To fold a lift unit's hand-hold, a fitter slackens this cap by hand, draws the arm out 3.5 mm, turns it and clamps it again; there are two on each unit, 400 a year, used in room air and without tools. The cap presses on the end of an arm 16 mm square with an 8 mm bore, through which a fixed spindle shows an M6 thread from 1 to 9 mm beyond the arm's end. Fingers tighten it with about 0.5 N m, it must stay on the thread while the arm is turned, and it has 38 mm of room outward and 13 mm from its axis down to the bench.

The cap is a thumb nut, turned from 6061-T6 bar and knurled for grip. At 15.5 mm across it stays just inside the arm's 16 mm square, and 18 mm of length gives the fingers a hold. To give 0.5 N m, thumb and finger each push round the barrel with 0.5 N m / 15.5 mm = 32 N. On a smooth barrel, at a friction of 0.4, that would take a pinch of about 80 N, near the most that many hands can give. So the barrel has a straight knurl between the chamfers: 60 grooves, 0.3 mm deep and 0.81 mm apart, with 15.5 mm across the finished crests.

The M6 thread is 11 mm deep. The spindle enters by 9 mm, so the cap clamps the arm before the spindle can reach the thread's end. With a pitch of 1 mm, three and a half turns free the arm, and nearly 5 mm of full thread is still engaged. The outer end is closed and covers the spindle.

Fingers give about 0.5 N m / (0.2 × 6 mm) = 417 N of clamping force. A neck 13 mm across and 1 mm long carries it to the arm's face. Round the 8 mm bore that is 82 mm², or 5 MPa, which aluminium takes without marking.

The model, in FreeCAD:

```python
"""Arm cap. A knurled thumb nut that clamps the arm in its socket; backed off, it lets the arm be pulled out and swung."""

import FreeCAD as App
import Part
from FreeCAD import Vector

DOWN = Vector(0, 0, -1)
PITCH = {2: 0.4, 3: 0.5, 4: 0.7, 5: 0.8, 6: 1.0}
LEAD_IN = 0.4
CAP_D, CAP_L, CAP_NECK_D, CAP_NECK_L, CAP_CHAMFER = 15.5, 18, 13, 1, 1.5
CAP_M, CAP_THREAD_L = 6, 11
KNURLS, KNURL_H = 60, 0.3  # straight grooves, 0.81 apart


def drill(shape, points, out, d, depth):
    return shape.cut([Part.makeCylinder(d / 2, depth, point, -out) for point in points])


def tap(shape, points, out, m, depth):
    """Blind threads, with the core hole three pitches deeper."""
    shape = drill(shape, points, out, m, depth)
    return drill(shape, points, out, m - PITCH[m], depth + 3 * PITCH[m])


def half_section(*points):
    """The section of a turned piece, from (diameter, z) pairs."""
    corners = [Vector(d / 2, 0, z) for d, z in points]
    return Part.Face(Part.makePolygon(corners + corners[:1]))


def knurl(shape, d, length, count, depth):
    """Straight grooves of 90 degrees that run out in the chamfers; the crests between them keep the diameter."""
    root, rim = d / 2 - depth, d / 2 + 0.05
    grooves = []
    for k in range(count):
        turn = App.Rotation(Vector(0, 0, 1), 360 * (k + 0.5) / count)
        corners = [turn.multVec(Vector(x, y, 0)) for x, y in ((root, 0), (rim, root - rim), (rim, rim - root))]
        grooves.append(Part.Face(Part.makePolygon(corners + corners[:1])).extrude(Vector(0, 0, length)))
    return shape.cut(grooves)


cap = half_section(
    (0, 0), (CAP_NECK_D, 0), (CAP_NECK_D, CAP_NECK_L), (CAP_D - 2 * LEAD_IN, CAP_NECK_L), (CAP_D, CAP_NECK_L + LEAD_IN),
    (CAP_D, CAP_L - CAP_CHAMFER), (CAP_D - 2 * CAP_CHAMFER, CAP_L), (0, CAP_L)).revolve(Vector(0, 0, 0), Vector(0, 0, 1), 360)
cap = knurl(cap, CAP_D, CAP_L, KNURLS, KNURL_H)
cap = tap(cap, [Vector(0, 0, 0)], DOWN, CAP_M, CAP_THREAD_L)

result = cap
Part.show(result)
```
